At the stern of a floating hull, a bracket carries a servo above the water and a steering shaft below it. x runs outward from the hull's centre, z upward from the joint of its shells.

- Hull: 121 mm radius at the joint, a half ellipsoid 95 mm high above and 79 mm deep below. Its shells are vacuum-formed, true to about 0.75 mm. Its flange's top is at z = 4.5, with three M3 screws on a 128.5 mm radius, one on the x axis and one about 39 mm to each side. A rubber edging fills radii 133.5 to 140.5 up to z = 6.2.
- Servo: shaft down at x = 174, ears seated at z = 16. Its case is 40.4 × 20 mm, centred at x = 163.9; its holes are 49.5 × 10 mm apart.
- Shaft: 6 mm, in two bushes 8 mm outside and 6 mm long, starting at z = −20 and −34.

A pump hangs on the shaft down to z = −90 and may take a 50 N knock there. The thin plastic flange mustn't be wrung. Fresh water, sun. One a year.

The knock decides the shape. It acts 102 mm below the arm that must cross the edging, so that arm gets 5.1 N m. I make it a neck 29 mm wide, solid from cheek to cheek. It is thinnest, 8.8 mm, under the servo's ear, where two pilot holes also weaken it. With the cheeks' upper edges about 300 mm³ remain, so 17 MPa, well under what PA12 bears.

The flange couldn't take that moment by itself. The neck's end follows the dome, and lower down a heel follows the lower shell, both with a gap of 1 mm. A push toward the hull bears on the heel, a pull outward on the dome.

A shell may stand 0.75 mm proud. With a gap of 0.2 mm the bracket would then foul it by 0.55 mm, more than the 0.4 mm that the screws' holes in bracket and flange give together; 1 mm still leaves 0.25 mm. At fitting, polyurethane sealant fills the gap and carries the knock across it, on shells wiped with silicone grease so that the bracket comes off again.

The foot, 6.5 mm thick, spreads over all three screws; a slot in the neck leaves room for the middle nut. Below, two 3 mm cheeks and a web carry the bosses for the bushes. Sintering makes all this in one piece.

CAD program (build123d, mm):

```python
"""Steering bracket."""

import math
from functools import cache
from build123d import *

M3_CLEAR = 3.4
TAPPING_PILOT = 2.3
WALL = 2
DOME_R = 121
DOME_H = 95
BULGE_H = 79
LOBE_ROOT = 62
LOBE_END = 216
LOBE_R = 31
LOBE_TAPER = 9
BLEND, WAIST_R = 15, 57
GASKET_FIT = 5
FLANGE_IN = GASKET_FIT / 2
FLANGE_OUT = FLANGE_IN + WALL
FLANGE_SCREWS, SCREW_LINE = 36, 7.5
EDGING_IN = 12.5
EDGING_OUT = 19.5
EDGING_H = 6.2
SERVO_L = 40.4
SERVO_W = 20
SERVO_EARS = 54.5
SERVO_HOLES = (49.5, 10)
SERVO_AXIS = 10.1
SERVO_MID, SERVO_FRAME = SERVO_AXIS - SERVO_L / 2, 7.5
STEER_BUSH = (6, 8, 6)
STEER_X = 174
STEER_SEAT = 16
STEER_FOOT = 6.5
STEER_BUSHES = (-20, -34)
STEER_NECK, STEER_HEEL, HEEL_T, HEEL_GAP = 20, 10, 4, 1  # through sealant in the gap, the neck's top bears on the dome and a heel on the lower shell, so a knock doesn't wring the flange


def sin(angle):
    return math.sin(math.radians(angle))


def cos(angle):
    return math.cos(math.radians(angle))


def lobe_half(x, inset=0):
    """Half the width of a lobe at x."""
    r = LOBE_R - inset
    if x > LOBE_END + r * sin(LOBE_TAPER):
        return math.sqrt(r * r - (x - LOBE_END) ** 2)
    return (r + (LOBE_END - x) * sin(LOBE_TAPER)) / cos(LOBE_TAPER)


@cache
def plan(offset):
    """The hull seen from above, offset outward from the foot of the shells. It has three lobes. Here and in flange_holes, x runs along the mouth lobe, away from the stern; the bracket's own x points the other way."""
    r = LOBE_R + offset
    x, y = LOBE_END + r * sin(LOBE_TAPER), r * cos(LOBE_TAPER)
    root = lobe_half(LOBE_ROOT, -offset)
    with BuildSketch() as arm:
        with BuildLine():
            Polyline((x, y), (LOBE_ROOT, root), (LOBE_ROOT, -root), (x, -y))
            ThreePointArc((x, -y), (LOBE_END + r, 0), (x, y))
        make_face()
    with BuildSketch() as outline:
        Circle(DOME_R + offset)
        with PolarLocations(0, 3):
            add(arm.sketch)
        waists = outline.vertices().filter_by(lambda v: Vector(v).length < DOME_R + offset + 1)
        fillet(waists, WAIST_R - offset if offset > 0 else BLEND - offset)
    return outline.sketch


@cache
def flange_holes():
    """Evenly spaced along the flange, the first at the tip of the mouth lobe, counted against the clock."""
    line = plan(SCREW_LINE).face().outer_wire()
    tip = line.param_at_point((LOBE_END + LOBE_R + SCREW_LINE, 0, 0))
    points = [line.position_at((tip + k / FLANGE_SCREWS) % 1) for k in range(FLANGE_SCREWS)]
    return sorted(((round(p.X, 2), round(p.Y, 2)) for p in points), key=lambda p: math.atan2(p[1], p[0]) % math.tau)


STERN_HOLES = (17, 18, 19)


def stomach(inset, upright=False):
    """The hull's two half ellipsoids, in a sector of 120 degrees round the x axis; with upright, a cylinder stands in for the upper one."""
    r = DOME_R - inset
    with BuildPart() as body:
        with BuildSketch(Plane.XZ.rotated((0, 0, -60))):
            with BuildLine():
                bottom = EllipticalCenterArc((0, 0), r, BULGE_H - inset, start_angle=-70, arc_size=70)
                if upright:
                    Polyline((r, 0), (r, DOME_H), ((bottom @ 0).X, DOME_H), bottom @ 0)
                else:
                    top = EllipticalCenterArc((0, 0), r, DOME_H - inset, start_angle=0, arc_size=70)
                    Line(top @ 1, bottom @ 0)
            make_face()
        revolve(axis=Axis.Z, revolution_arc=120)
    return body.part


def servo_holes():
    return [Pos(SERVO_MID + x * SERVO_HOLES[0] / 2, y * SERVO_HOLES[1] / 2) for x in (-1, 1) for y in (-1, 1)]


def flange_foot(z, thickness, holes, reach):
    """A foot that lies on the flange between the shell and the edging, over some of the screw holes."""
    outer, inner = plan(EDGING_IN - 0.5), plan(2.5)
    with BuildPart() as foot:
        with BuildSketch(Plane.XY.offset(z)):
            add(outer)
            add(inner, mode=Mode.SUBTRACT)
            add(reach, mode=Mode.INTERSECT)
            with Locations(*holes):
                Circle(M3_CLEAR / 2, mode=Mode.SUBTRACT)
        extrude(amount=thickness)
    return foot.part


holes = [(-x, -y) for x, y in (flange_holes()[k] for k in STERN_HOLES)]
with BuildSketch() as reach:
    with Locations((-DOME_R, 0)):
        Rectangle(50, 2 * abs(holes[0][1]) + 12)
foot = flange_foot(FLANGE_OUT, STEER_FOOT, [(-x, -y) for x, y in holes], reach.sketch).rotate(Axis.Z, 180)
root, leg, cheek, boss = DOME_R - 6, DOME_R + EDGING_OUT + 2, SERVO_W / 2 + 4.5, STEER_BUSH[1] / 2 + 3
bottom, frame, end = STEER_BUSHES[1], STEER_SEAT - SERVO_FRAME, STEER_X + SERVO_MID + SERVO_EARS / 2 + 2
ear, case, under, toe = STEER_X + SERVO_MID - SERVO_EARS / 2 - 1, STEER_X + SERVO_MID - SERVO_L / 2 - 0.3, EDGING_H + 1, root - 10
skin, pad = stomach(-HEEL_GAP), stomach(-HEEL_GAP - HEEL_T)
with BuildPart() as heel:
    with Locations((toe, 0, bottom)):
        Box(leg - toe, 2 * cheek, STEER_HEEL, align=(Align.MIN, Align.CENTER, Align.MIN))
    add(pad, mode=Mode.INTERSECT)
with BuildPart() as bracket:
    with BuildSketch(Plane.XZ.offset(cheek), Plane.XZ.offset(3 - cheek)):
        Polygon((root, under), (leg, under), (leg, bottom + 2 * STEER_HEEL), (root, bottom + STEER_HEEL), (toe, bottom + STEER_HEEL), (toe, bottom), (leg + 12, bottom), (leg + 16, 0),
                (end - 10, frame), (end - 10, STEER_SEAT), (leg + 12, STEER_NECK), (root, STEER_NECK), align=None)
    extrude(amount=-3)
    with BuildSketch(Plane.XZ):  # the neck, solid from cheek to cheek
        Polygon((root, under), (case, under), (case, STEER_SEAT), (ear, STEER_SEAT), (ear, STEER_NECK), (root, STEER_NECK), align=None)
    extrude(amount=cheek, both=True)
    add(heel.part)
    add(skin, mode=Mode.SUBTRACT)
    add(foot)
    with BuildSketch(Plane.XY.offset(frame)):
        with Locations((STEER_X + SERVO_MID, 0)):
            RectangleRounded(SERVO_EARS + 4, 2 * cheek, 2)
            Rectangle(SERVO_L + 0.6, SERVO_W + 0.6, mode=Mode.SUBTRACT)
    extrude(amount=STEER_SEAT - frame)
    with Locations((STEER_X, 0, STEER_SEAT)), Locations(*servo_holes()):
        Hole(TAPPING_PILOT / 2, STEER_SEAT - under)
    with BuildSketch(Plane.XY.offset(FLANGE_OUT + STEER_FOOT)):
        SlotCenterPoint((root, 0), holes[1], 9.6)  # room for the middle nut and its socket
    extrude(amount=STEER_NECK, mode=Mode.SUBTRACT)
    with Locations((*holes[1], STEER_NECK)):
        Hole(M3_CLEAR / 2, STEER_NECK - FLANGE_OUT)
    with Locations((leg, 0, bottom)):
        Box(3, 2 * cheek, -bottom, align=(Align.MIN, Align.CENTER, Align.MIN))  # web
    with BuildSketch(*[Plane.XY.offset(z) for z in STEER_BUSHES]):
        Polygon((leg, -cheek), (leg + 12, -cheek), (STEER_X, -boss), (STEER_X, boss), (leg + 12, cheek), (leg, cheek), align=None)
        with Locations((STEER_X, 0)):
            Circle(boss)
            Circle(STEER_BUSH[1] / 2 + 0.08, mode=Mode.SUBTRACT)
    extrude(amount=STEER_BUSH[2])

result = bracket.part
```
